Inside a small keyless chuck, this piece carries the jaws round with the sleeve, up to 3 Nm, and spreads them as a lead screw pulls them back. Measured forward from the body's flange, on which it bears while opening, it surrounds a 10 mm boss to 7.5 mm and a 10.96 mm screw head whose face travels from 13.5 to 18 mm; outside it are the sleeve's 17.11 mm bore, to 12 mm, then a cone of 21 degrees a side that narrows from 19.6 mm at 12.15 mm to 10.4 mm at 24.1 mm. The three jaws, 120 degrees apart, have 3.16 mm blades and, along backs that lie on that cone, ribs 4 mm wide and 0.9 mm thick; the sleeve drives through a notch 2.3 mm wide, from 6.5 to 12 mm, midway between two jaws. Yearly need: 3,000, working in grease and some sludge.

Jaws slide in it under load, so the guide is 16MnCr5, turned, slotted, case-hardened and ground.

The outside is 17.07 mm, with 0.04 mm of play in the sleeve, and its front follows the cone. It is 21.8 mm long, which leaves 0.2 mm of end play to the flange. An 11 mm bore takes boss and screw head; the front wall is 3.5 mm thick with a 5 mm hole, and the head stops 0.3 to 0.5 mm short of it, depending on the end play.

Three slots, 3.2 mm wide, run parallel to the cone's side. Each has a track 4.2 mm wide and 0.95 mm deep for the ribs; as the jaws are drawn back, these tracks push them outward, so no springs are needed. The slots are open at both ends so that a grinding wheel can run through.

The drive is a 2 x 4 mm spring pin, 8 mm ahead of the flange. At 3 Nm it carries about 330 N. It stands 1.3 mm out, and its 2.7 mm inside stay within the 3 mm wall, clear of the screw head.

CAD program (CadQuery, mm):

```python
"""Jaw guide.

It stands on its front face, z = 0, and the body's flange is at z = 22.
Names that end in _Z, cone_r and cone_z count instead from the nose of the hood,
the sleeve's front part with the cone, 3.5 mm below that face.
"""

from math import cos, radians, tan
import cadquery as cq

CONE = 21  # degrees a side: hood, guide and the jaws' backs
SLOPE = tan(radians(CONE))
JAWS = 3
JAW_ANGLES = [360 / JAWS * k for k in range(JAWS)]
SHUT_D = 0.05  # the empty jaws meet round half the finest electrode, which sets the land on their edges
STROKE = 4.5  # 3.8 for the range, the rest for squeeze and for lost motion in opening
OPEN_R = SHUT_D / 2 + STROKE * SLOPE  # the open jaws pass 3.5, and 3.15 with all play taken up
FIT = 0.04
JOURNAL_FIT = 0.02
FOOT_PLAY = 0.1
GUIDE_PLAY = 0.2
EDGE = 0.3
RELIEF_W, RELIEF_DEPTH = 1.5, 0.2  # run-out for the grinding wheel
JAW_TIP, JAW_OUT = 3.5, 3  # depth at the tip, stand-out when shut
RIB_T = 0.9
BLADE_L = 10.5
HOOD_H = 23.5
SPIGOT_H = 10
NOTCH_H = 5.5
JOURNAL_D = 12
BOSS_H = 7.5
BALL_D = 2.5
RACE_R = 1.3
CONTACT = 70
BALL_OFF_WALL = RACE_R - (RACE_R - BALL_D / 2) * cos(radians(CONTACT))
HEAD_H = 6
GUIDE_Z, GUIDE_BORE, GUIDE_NOSE_BORE, GUIDE_NOSE_H = 3.5, 11, 5, 3.5
SLOT_W, SLOT_L, SLOT_DEPTH, SLOT_R = 3.2, 24, 5.5, 0.5  # along and square to the cone, open at both ends
TRACK_W, TRACK_DEPTH = 4.2, RIB_T + FOOT_PLAY / 2  # for the jaws' ribs
PIN_D = 2
PIN_ANGLE = 180 / JAWS
JAW_Z = STROKE - JAW_OUT
SCREW_Z = JAW_Z + BLADE_L
BODY_Z = SCREW_Z + HEAD_H
SHELL_Z = HOOD_H - SPIGOT_H
PIN_Z = SHELL_Z + NOTCH_H - PIN_D / 2 - GUIDE_PLAY - EDGE
SHAFT_D = JOURNAL_D - JOURNAL_FIT
SHELL_BORE = SHAFT_D + 4 * BALL_OFF_WALL  # 17.1, ground to suit the balls
GUIDE_D = SHELL_BORE - FIT
GUIDE_H = BODY_Z + BOSS_H - GUIDE_PLAY - GUIDE_Z


def cone_r(z):
    """Radius of the hood's inner cone at a height above the nose."""
    return OPEN_R + JAW_TIP + (z - JAW_Z) * SLOPE


def cone_z(d):
    """Height above the nose at which that cone has a diameter."""
    return (d / 2 - cone_r(0)) / SLOPE


def slant(r):
    """The plane square to a cone's side at radius r on z = 0: z runs up the slope, x points outward."""
    return cq.Plane(origin=(r, 0, 0), xDir=(1, 0, -SLOPE), normal=(SLOPE, 0, 1))


nose_r = cone_r(GUIDE_Z)
guide = (
    cq.Workplane("XZ")
    .polyline([(0, 0), (nose_r, 0), (GUIDE_D / 2, cone_z(GUIDE_D) - GUIDE_Z), (GUIDE_D / 2, GUIDE_H), (0, GUIDE_H)])
    .close()
    .revolve(360, (0, 0), (0, 1))
    .faces(">Z")
    .workplane(origin=(0, 0, GUIDE_H))
    .cboreHole(GUIDE_NOSE_BORE, GUIDE_BORE, GUIDE_H - GUIDE_NOSE_H)
)

# relief at the bottom of the bore
relief = cq.Workplane("XY", origin=(0, 0, GUIDE_NOSE_H)).circle(GUIDE_BORE / 2 + RELIEF_DEPTH).extrude(RELIEF_W)
guide = guide.cut(relief).faces(">Z").edges().chamfer(EDGE)

# for each jaw's blade and ribs
slot = (
    cq.Workplane("XY")
    .box(2 * SLOT_DEPTH, SLOT_W, 2 * SLOT_L)
    .edges("|Z")
    .fillet(SLOT_R)
    .union(cq.Workplane("XY").box(2 * TRACK_DEPTH, TRACK_W, 2 * SLOT_L))
)
slot = cq.Workplane(obj=slot.val().moved(slant(nose_r).location))
for a in JAW_ANGLES:
    guide = guide.cut(slot.rotate((0, 0, 0), (0, 0, 1), a))

pin_hole = (
    cq.Workplane("YZ", origin=(0, 0, PIN_Z - GUIDE_Z))
    .circle(PIN_D / 2)
    .extrude(GUIDE_D / 2)
    .rotate((0, 0, 0), (0, 0, 1), PIN_ANGLE)
)
guide = guide.cut(pin_hole)

result = guide
```
